- Job: the pivot by which a drive link pushes and pulls the gate carriage of a vacuum valve.
- Carriage: 304 plate, 7.1 mm thick at this point, with a 6 mm through hole. The back of the hole has a recess 8 mm across and 1 mm deep. The case wall is only 0.7 mm behind the plate.
- Drive link: 5 mm thick with a reamed 6 mm eye, in front of the plate. It needs 0.2 mm of side play on each face and swings about 80° each stroke.
- Room in front of the plate: 13 mm.
- Load: 940 N across the pivot, with the valve shut against 1.6 bar; 1,240 N if the gate jams near the top of its travel at 7 bar.
- Surroundings: vacuum to 1 × 10⁻¹⁰ mbar and bakes at 200 °C, without grease. The stud must stay put through every bake.
- Life: 40,000 cycles between services.
- Quantity: 300 a year.

The link can be held from one side only, so this is a cantilever pivot fixed in the plate. It is turned from 17-4PH, hardened and ground, with a DLC coating in place of grease.

The rear shank is 6.02 mm, a 0.02 mm press fit. 304 expands more than 17-4PH, by about 6.5 × 10⁻⁶ per kelvin, so a 180 K bake takes 0.007 mm off the grip. In case the fit eases further, a 7.5 mm head, 1 mm thick, stops the stud from coming forward. It lies in the recess, clear of the wall.

The front is 5.96 mm, so the link turns freely. The load acts 2.7 mm from the plate: 1,240 × 2.7 on 20.8 mm³ gives 161 MPa, low for this steel.

An E-clip groove starts 5.4 mm from the plate, which is the link plus its side play. It is beyond the link, so the 4 mm groove root carries no bending.

The model, in OpenSCAD:

```openscad
// Carriage stud.

$fn = 96;

LINK_T = 5;
PIN_D = 6;
SIDE_PLAY = 0.2;
PIN_PLAY = 0.04;
GRIP = 0.02;
CARRIAGE_T = 8;
CROSSBAR_STEP = 0.9;
AXLE_HEAD = 1;
CLIP_GROOVE_D = 4;  // DIN 6799 for a 6 mm shaft
CLIP_T = 0.7;
PIN_CHAMFER = 0.3;
PIN_END = 2.3;  // from the clip's groove to the pin's tip

// Solid of revolution from [diameter, z] points
module turned(profile) {
    rotate_extrude()
        polygon([for (p = profile) [p[0] / 2, p[1]]]);
}

// Pressed in from the carriage's back; head and E-clip keep it there when a bake eases the fit.
module make_stud(shaft, sunk, clip_at, head_d) {
    pin_d = shaft - PIN_PLAY;
    seat_d = shaft + GRIP;
    length = clip_at + PIN_END;
    clip_top = clip_at + CLIP_T + 0.1;

    turned([
        [0, -sunk],
        // head
        [head_d, -sunk],
        [head_d, AXLE_HEAD - sunk],
        // press fit in the carriage
        [seat_d, AXLE_HEAD - sunk],
        [seat_d, 0],
        // pin, grooved for an E-clip
        [pin_d, 0],
        [pin_d, clip_at],
        [CLIP_GROOVE_D, clip_at],
        [CLIP_GROOVE_D, clip_top],
        [pin_d, clip_top],
        [pin_d, length - PIN_CHAMFER],
        [pin_d - 2 * PIN_CHAMFER, length],
        [0, length]
    ]);
}

make_stud(PIN_D, CARRIAGE_T - CROSSBAR_STEP, LINK_T + 2 * SIDE_PLAY, 7.5);
```
